Each exoskeleton is supplied with two height-adjustable forearm crutches. This is the upper of the two tubes that telescope. Measure down from the floor of the handle's socket.

- Handle: bought, with a socket for a 22.2 mm tube, 64 mm deep. A 4 mm rivet crosses it from side to side at 17 mm. The hand bears on the grip about 68 mm ahead of the tube's axis and 39 mm above the socket's floor.
- Lower tube: 19.05 mm outside, sliding within this one. Its top end stands between 82 and 282 mm down, depending on the height set.
- A spring clip with a 6 mm steel pin locks the height at 292 mm. The pin crosses both tubes, square to the rivet.
- At the shortest setting, the rubber foot comes up to 652 mm. At the tallest, it meets the ground at 922 mm. A plastic collar covers this tube's lower end and reaches 13 mm below it.
- Load: take the whole patient, 1,000 N, on one crutch.
- The pair should be light. 120 tubes a year.

Drawn 6061-T6 tube, 22.225 mm across with a 1.4 mm wall, fits the socket and leaves 19.4 mm inside, so the lower tube slides with under 0.4 mm of play. It only needs sawing and drilling in a jig.

Under a straight push, the pin hole is the critical place. The pin bears on two walls: 1,000 / (2 x 6 x 1.4) = 60 MPa, against a yield of about 276. The wall that remains beside the holes sees about 14 MPa, so the thin wall is enough for that. 
But the hand bears ahead of the tube, so an ordinary push bends it too. At the tallest setting, the line from hand to foot passes 68 x (922 - 292) / (922 + 39) = 45 mm ahead of the pin, which makes 45 N m. The pin holes lie front and back, where this bending is worst, and leave a section modulus of about 294 mm³. That gives 153 MPa, or 167 with the 14 from the push: still under yield, by a factor of 1.65. This bending, and that when the patient leans sideways on the handle, is to be tested.

I make it 560 mm long. At the tallest setting the two tubes then still overlap by 278 mm, which keeps the joint from rocking. At the shortest, the collar stays 79 mm above the rubber foot. The pin holes are 6.2 mm, so the clip goes in by hand, and the rivet holes are 4.2 mm, turned a quarter round from them.

CAD program (build123d, mm):

```python
"""Crutch upper tube. Z runs up, with the floor of the handle's socket at Z = 872; X runs to the rear."""

from build123d import *

CUT = Mode.SUBTRACT
RIVET_HOLE = 4.2
UPPER_TUBE_D = 22.225
CRUTCH_WALL = 1.4
CLIP_Z = 580
CRUTCH_RIVET_Z = 855
UPPER_TUBE_Z = (312, 872)


def turned(*profile, mode=Mode.ADD):
    """Revolves a profile of (radius, z) about Z."""
    with BuildSketch(Plane.XZ) as section:
        Polygon(*profile, align=None)
    revolve(section.sketch, Axis.Z, mode=mode)


def posts(points, d, z0, z1, plane=Plane.XY, mode=Mode.ADD):
    with BuildSketch(plane.offset(z0)) as spots:
        with Locations(*points):
            Circle(d / 2)
    extrude(spots.sketch, z1 - z0, dir=plane.z_dir, mode=mode)


def holes(points, d, z0, z1, plane=Plane.XY):
    posts(points, d, z0, z1, plane, CUT)


def ring(bore, d, z0, z1):
    turned((bore / 2, z0), (d / 2, z0), (d / 2, z1), (bore / 2, z1))


with BuildPart() as tube:
    ring(UPPER_TUBE_D - 2 * CRUTCH_WALL, UPPER_TUBE_D, *UPPER_TUBE_Z)
    holes([(0, CRUTCH_RIVET_Z)], RIVET_HOLE, -20, 20, Plane.XZ)
    holes([(0, CLIP_Z)], 6.2, -20, 20, Plane.YZ)

result = tube.part
```
